The last gear of a small toy gearbox turns an upright steel shaft at about 330 rpm, with 16 N mm at the motor's rating and 57 N mm when stalled.

Heights from the shaft's shoulder:
- Shaft: 2 mm above the shoulder, 3 mm below it, knurled from 0.5 to 4.5. The gear must turn with it.
- Driving pinion: 10 teeth, module 0.7, 20 degrees, profile shift +0.3, at 14.0 mm centres, from -0.3 to 3.0. The ratio is 3 to 1.
- On the same pin as that pinion, a wheel of 11 mm tip radius turns from 3.0 to 5.0.
- The housing's post ends at -0.2, and the cover's begins at 5.6.
- Light grease, indoor use, 200,000 a year.

Three to one on ten teeth means 30 teeth, and 0.7 × (10 + 30)/2 is just the 14 mm asked for. The pinion's shift of +0.3 is therefore answered with -0.3 here. Moulded acetal is quiet and needs little grease.

The stall torque puts 57/10.5 = 5.4 N on the teeth. They are 2.5 mm wide and lie wholly within the pinion's length.

A 2.5 mm gear alone would use only half of the knurl. So a hub of 4 mm diameter runs up to 5 mm and covers all of it. It has to pass the neighbouring wheel: 14 - 11 - 2 leaves 1 mm. Above it 0.6 mm stays free under the cover's post, room for the stump of a gate on the hub.

The bore is 1.92 mm for a press fit on the 2 mm shaft, with a lead-in at each end, and the gear is pushed down until it meets the shoulder.

CAD program (build123d, mm):

```python
"""Output gear."""

import math
from build123d import *

SHAFT_D = 2
PRESS = 0.08
PRESSED_D = SHAFT_D - PRESS
MODULE = 0.7
PRESSURE_ANGLE = math.radians(20)
BACKLASH = 0.12
WHEEL_TEETH = 30
SHIFT = 0.3  # of the pinions; the wheels have as much less
ADDENDUM = 0.95
GEAR_WIDTH = 2


def turned(points, plane=Plane.XY):
    """A body of revolution about the plane's normal, from (radius, height) points."""
    section = Face(Wire.make_polygon([(r, 0, h) for r, h in points]))
    return Solid.revolve(section, 360, Axis.Z).moved(plane.location)


def bore(diameter, start, end, plane):
    return Solid.make_cylinder(diameter / 2, end - start, plane.offset(start))


def involute(angle):
    return math.tan(angle) - angle


def half_tooth(teeth, module, shift, radius):
    """Half a tooth's thickness at that radius, as an angle."""
    base = module * teeth / 2 * math.cos(PRESSURE_ANGLE)
    return (math.pi / 2 + 2 * shift * math.tan(PRESSURE_ANGLE) - BACKLASH / 2 / module) / teeth + involute(PRESSURE_ANGLE) - involute(math.acos(min(base / radius, 1)))


def spur(teeth, module=MODULE, addendum=ADDENDUM):
    """An involute wheel's outline, with a tooth on +x."""
    shift, addendum = (SHIFT, addendum) if teeth < 17 else (-SHIFT, 1)
    pitch = module * teeth / 2
    root, tip = pitch + module * (shift - 1.25), pitch + module * (shift + addendum)
    start = max(root, pitch * math.cos(PRESSURE_ANGLE))
    flank = [(r, half_tooth(teeth, module, shift, r)) for r in (start, (start + tip) / 2, tip)]
    at = lambda r, a: (r * math.cos(a), r * math.sin(a))
    edges, foot, land = [], flank[0][1], flank[2][1]
    for a in (math.tau * k / teeth for k in range(teeth)):
        for way in (-1, 1):
            edges.append(Edge.make_three_point_arc(*[at(r, a + way * turn) for r, turn in flank]))
            if start > root:
                edges.append(Edge.make_line(at(root, a + way * foot), at(start, a + way * foot)))
        edges += [Edge.make_line(at(tip, a - land), at(tip, a + land)), Edge.make_line(at(root, a + foot), at(root, a + math.tau / teeth - foot))]
    return Face(Wire(edges))


def shaft_hole(diameter, start, end):
    """A bore with a lead-in at both mouths."""
    r = diameter / 2
    return turned([(0, start), (r + 0.15, start), (r, start + 0.3), (r, end - 0.3), (r + 0.15, end), (0, end)])


with BuildPart() as gear:
    with BuildSketch():
        add(spur(WHEEL_TEETH))
    extrude(amount=GEAR_WIDTH + 0.5)
    add(bore(2 * SHAFT_D, 0, 5, Plane.XY))
    add(shaft_hole(PRESSED_D, 0, 5), mode=Mode.SUBTRACT)

result = gear.part
```
